We need 30,000 covers a year to keep coolant out of a servo motor's encoder (IP67, up to 95 °C). Heights are from the bracket's flat deck.
- Deck: 57.6 mm square with recessed corners, 1.5 mm above a 60 mm shoulder; four M3 threads, 4.25 mm deep, on a 54 mm circle at 45°.
- A 1 mm rubber gasket lies on the deck and wants about 20 % squeeze.
- Four M5 mounting screws on a 70 mm circle at 45° are reached from behind, with 9.2 mm washers.
- Inside: encoder and wires, 48 mm across on the x and y axes at the deck, 42 mm at 45°, and 28.5 mm high.
- On the +y side a lead outlet, 19.5 x 21.2 mm, is sealed by its own gasket. Its two M2.5 screws are 15 mm apart, 24.5 mm up. A connector of 7.5 x 3.7 mm must pass under it.
- Total height: up to 45 mm.

The cover needs a cup, a flat boss, a port and places for nuts, all in one sealed piece, so I mould it in PBT with 30 % glass, which stands 95 °C. One side core forms the boss's top, the port and its screw holes.

The cup is 52.4 mm across with 1.8 mm walls and a 2 mm floor, and leaves 30 mm of height inside. Four reliefs in its wall let the screw heads sit on the foot, which has the deck's recessed corners and so clears the M5 washers. Under each screw a hard stop rests on the deck, and a 1.5 mm land presses the gasket to 0.8 mm, whatever the torque.

The port is 10 x 7.2 mm. The outlet's screws go into steel nuts, pushed into slots from the back. The slots stay about 1.2 mm clear of the inside and the port, so the sealed room stays closed.

The part in CadQuery (millimetres):

```python
"""Encoder cover.

z = 0 is the motor's flange face: the bracket's deck lies at z = -92.5, and the cover rises from it toward -z.
"""

import cadquery as cq

FLANGE = 60
EAR = 6
BRACKET_BACK = -91
FOOT_BACK = -95
COVER_BACK = -124.5
SIDE, NOTCH_R, EDGE_R = 39, 6.5, 1.2  # flat sides, and recesses between them that clear an M5 cap head with its float and its washer
DRAFT = 1
PLAY = 0.1
GASKET_T, GASKET_ROOM = 1, 0.8  # solid rubber gaskets, free and as their hard stops squeeze them
CUP_D, CUP_EDGE_R, CUP_ROOT_R = 52.4, 1, 0.5
GATE_AT = 14
COVER_DIMPLE = (2.4, 0.3)
CUP_WALL, CUP_FLOOR, CUP_DRAFT, POCKET_Y = 1.8, 2, 1.2, 24.8
RELIEF_R, RELIEF_BLEND = 3.4, 2.5
COVER_CIRCLE = 54
COVER_HOLE = 3.2
STOP_W, LAND_W = 4.6, 1.5  # hard stops round the screws, and the land under the cup's wall that presses the gasket
BOSS_W, BOSS_Y, PAD_Y, PAD_FRONT = 24, 26.6, 29.2, -102
DECK_Z = -92.5
SKIRT = 1
SEAM_GAP = 0.3
NUT_SLOT_W, NUT_SLOT_H, NUT_TOP = 5.2, 2.5, 28.2  # sized for an M2.5 nut and 0.5 under its screw's tip
PORT_W, PORT_L, PORT_R, PORT_X = 7.2, 10, 2, 1  # passes the encoder's board plug
OUTLET_HOLE = 2.9
SIGNAL_Z = -117
SIGNAL_SCREWS = 15
DIAGONALS = [cq.Location((0, 0, 0), (0, 0, 1), angle) for angle in (45, 135, 225, 315)]
COVER_SCREWS = [turn * cq.Location((COVER_CIRCLE / 2, 0, 0)) for turn in DIAGONALS]


def level(z):
    return cq.Workplane("XY", origin=(0, 0, z))


def body_outline(inset=0.0):
    """The section of the housing: a square whose corners are recessed for the mounting bolts."""
    inner = SIDE / 2 + 1
    return (
        cq.Sketch()
        .rect(FLANGE - 2 * inset, FLANGE - 2 * inset)
        .rarray(SIDE + FLANGE / 2, SIDE + FLANGE / 2, 2, 2)
        .rect(FLANGE / 2 + 2 * inset, FLANGE / 2 + 2 * inset, mode="s")
        .reset()
        .vertices(">X or <X or >Y or <Y")
        .fillet(EDGE_R - inset / 3)
        .reset()
        .vertices(cq.selectors.BoxSelector((-inner, -inner, -1), (inner, inner, 1)))
        .fillet(NOTCH_R + inset)
        .reset()
    )


def drafted(sketch, start, end, angle):
    """A sketch drawn from z = start to z = end, its sides leaning in by angle."""
    return level(start).placeSketch(sketch).extrude(end - start, taper=angle)


def cup(inset, boss_y, start, end, angle=0):
    """The cover's cup: round, with four screw reliefs and the boss for the outlet."""
    outline = (
        cq.Sketch()
        .push(DIAGONALS[:1])  # starts the circle inside a relief
        .circle(CUP_D / 2 - inset)
        .reset()
        .push(COVER_SCREWS)
        .circle(RELIEF_R + inset, mode="s")
        .reset()
        .vertices()
        .fillet(RELIEF_BLEND - inset / 2)
        .reset()
    )
    boss = (
        level(start)
        .center(0, boss_y / 2)
        .rect(BOSS_W - 2 * inset, boss_y)
        .extrude(end - start, taper=angle)
    )
    return drafted(outline, start, end, angle).union(boss)


def outlet_pad_clearance():
    """What a side core takes off the boss: all above its top, and all in front of its round nose."""
    pad = (
        cq.Workplane("ZX", origin=(0, BOSS_Y, 0))
        .center(PAD_FRONT - FLANGE / 2, 0)
        .slot2D(FLANGE, BOSS_W + 0.6)
        .extrude(PAD_Y - BOSS_Y)
    )
    return (
        cq.Workplane("XY")
        .box(BOSS_W + 2, FLANGE / 2, FOOT_BACK - COVER_BACK, centered=(True, False, False))
        .translate((0, BOSS_Y, COVER_BACK))
        .cut(pad)
    )


def cover_room():
    """The drafted room in the cover, with a round corner at its floor."""
    room = cup(CUP_WALL, POCKET_Y, DECK_Z - GASKET_ROOM, COVER_BACK + CUP_FLOOR, CUP_DRAFT)
    return room.faces("<Z").edges().fillet(0.6)


def outlet_port():
    """The wire port and the two screw holes in the boss."""
    port = (
        cq.Workplane("ZX", origin=(0, PAD_Y, SIGNAL_Z + PORT_X))
        .placeSketch(cq.Sketch().rect(PORT_L, PORT_W).vertices().fillet(PORT_R).reset())
        .extrude(POCKET_Y - PAD_Y - 1, taper=DRAFT)
    )
    screws = (
        cq.Workplane("ZX", origin=(0, PAD_Y, SIGNAL_Z))
        .pushPoints([(0, -SIGNAL_SCREWS / 2), (0, SIGNAL_SCREWS / 2)])
        .circle(OUTLET_HOLE / 2)
        .extrude(NUT_TOP - PAD_Y - 0.5)
    )
    return port.union(screws)


def nut_slots():
    y = NUT_TOP - NUT_SLOT_H / 2
    return (
        level(COVER_BACK)
        .pushPoints([(-SIGNAL_SCREWS / 2, y), (SIGNAL_SCREWS / 2, y)])
        .rect(NUT_SLOT_W + 0.1, NUT_SLOT_H + 0.15)
        .extrude(SIGNAL_Z + 3 - COVER_BACK, taper=DRAFT / 2)
    )


def dimple(across, deep):
    """Sinks a gate's scar below a face at z = 0."""
    return (
        cq.Workplane("XZ")
        .polyline([(0, -deep), (across / 2 + deep, -deep), (across / 2 - deep, deep), (0, deep)])
        .close()
        .revolve(360, (0, 0, 0), (0, 1, 0))
    )


rim, ceiling = BRACKET_BACK - SEAM_GAP, DECK_Z - GASKET_T - PLAY

cover = (
    cup(0, PAD_Y + 1, FOOT_BACK, COVER_BACK, DRAFT)
    .cut(outlet_pad_clearance())
    .faces("<Z")
    .edges()
    .fillet(CUP_EDGE_R)
)
cover = (
    cover.union(drafted(body_outline(), rim, FOOT_BACK, DRAFT))
    .faces("|Z")
    .faces(">Z[1]")
    .edges()
    .fillet(CUP_ROOT_R)
)
cover = cover.cut(drafted(body_outline(SKIRT), rim, ceiling, DRAFT))

land = cup(CUP_WALL - LAND_W, POCKET_Y + LAND_W, ceiling, DECK_Z - GASKET_ROOM)
stops = (
    level(ceiling)
    .polarArray(COVER_CIRCLE / 2, 45, 360, 4)
    .circle(STOP_W / 2)
    .extrude(DECK_Z - ceiling)
)
stop_webs = (
    level(ceiling)
    .polarArray(COVER_CIRCLE / 2 + 1.5, 45, 360, 4)
    .rect(3, STOP_W)
    .extrude(DECK_Z - ceiling)
)
screw_holes = (
    level(DECK_Z)
    .polarArray(COVER_CIRCLE / 2, 45, 360, 4)
    .circle(COVER_HOLE / 2)
    .extrude(-EAR / 2)
)

cover = (
    cover.union(land)
    .union(stops.union(stop_webs))
    .cut(cover_room())
    .cut(outlet_port())
    .cut(nut_slots())
    .cut(screw_holes)
    .cut(dimple(*COVER_DIMPLE).translate((GATE_AT, 0, COVER_BACK)))
)

result = cover
```
